Pressing this button releases the lever of a disk tray. Datum: the inner face of the bezel's front wall, backwards positive.

- The front wall is 2.7 thick round its opening, which is 10.4 square at its narrowest. The room behind it is 12.0 × 11.0 at the wall and widens backwards.
- A latch arm, 5.6 high, crosses the middle of that room. Its front face is at 8.9, and it must be pushed back by 2.8.
- A steel wall at 21.1 closes the room.
- The latch's own spring returns the button with 3.6 to 8.6 N.
- A shove of 20 N must not reach the latch.
- It goes in from behind. V-0 plastic, 200,000 a year.

The button is its own guide and both of its own stops. I mould it in PC-ABS V-0, in a two-plate mould parted at the shoulder.

Its face is 10 square and stands 3.2 forward in the opening. Behind it the body steps out to 11.6 × 10.6, and this shoulder rests against the front wall. Two legs run back above and below the latch arm. They are 18.3 long, so they meet the steel wall after 2.8 of travel. A 20 N shove then goes through the legs at about 1 MPa instead of into the latch.

A web in the middle, about 2 thick, joins the legs and touches the arm at 8.9. The face is cored from behind to keep the walls near 1.5, and everything is drafted from the parting.

The part in CadQuery (millimetres):

```python
"""Button. Its face looks toward -y; the shoulder, y = 0, is the front stop and the two legs are the rear one."""

import cadquery as cq

WALL_T = 0.38
DRAFT = 0.6
BACK = -WALL_T
INNER = -21.5
BLEND = 0.4
BUTTON_W = 10
BUTTON_FACE = -24.7
BUTTON_BODY = (11.6, 10.6)
BUTTON_WALL = 1.5
STROKE = 2.8
PUSHER_W = (2.2, 1.9)
ARM_FRONT = -12.6


def pocket(width, height, floor, mouth, draft=DRAFT, radius=0.8):
    """A drafted prism along y that narrows from its mouth to its floor."""
    plane = cq.Plane(origin=(0, mouth, 0), xDir=(1, 0, 0), normal=(0, floor - mouth, 0))
    profile = cq.Sketch().rect(width, height).vertices().fillet(radius)
    return cq.Workplane(plane).placeSketch(profile).extrude(abs(floor - mouth), taper=draft)


(w, h), face = BUTTON_BODY, BUTTON_FACE - INNER
legs, inside = BACK - STROKE - INNER, BUTTON_W - 2 * BUTTON_WALL

button = pocket(BUTTON_W, BUTTON_W, face, 0).faces("<Y").edges().chamfer(0.4)
button = button.union(pocket(w, h, legs, 0))

gap = pocket(w + 2, h - 2 * BUTTON_WALL + 0.4, BUTTON_WALL, legs).faces("<Y").edges().fillet(BLEND)
hollow = pocket(inside, inside, face + BUTTON_WALL, BUTTON_WALL + 0.5).faces("<Y").edges().fillet(BLEND)
button = button.cut(gap).cut(hollow)

# Web that pushes the catch
tip, root, end = ARM_FRONT - INNER, PUSHER_W[0] / 2, PUSHER_W[1] / 2
web = (
    cq.Workplane("XY")
    .polyline([(-root, face + 1), (root, face + 1), (end, tip), (-end, tip)])
    .close()
    .extrude(h / 2 - 1, both=True)
    .edges("|Z")
    .edges(">Y")
    .fillet(0.5)
)

result = button.union(web)
```
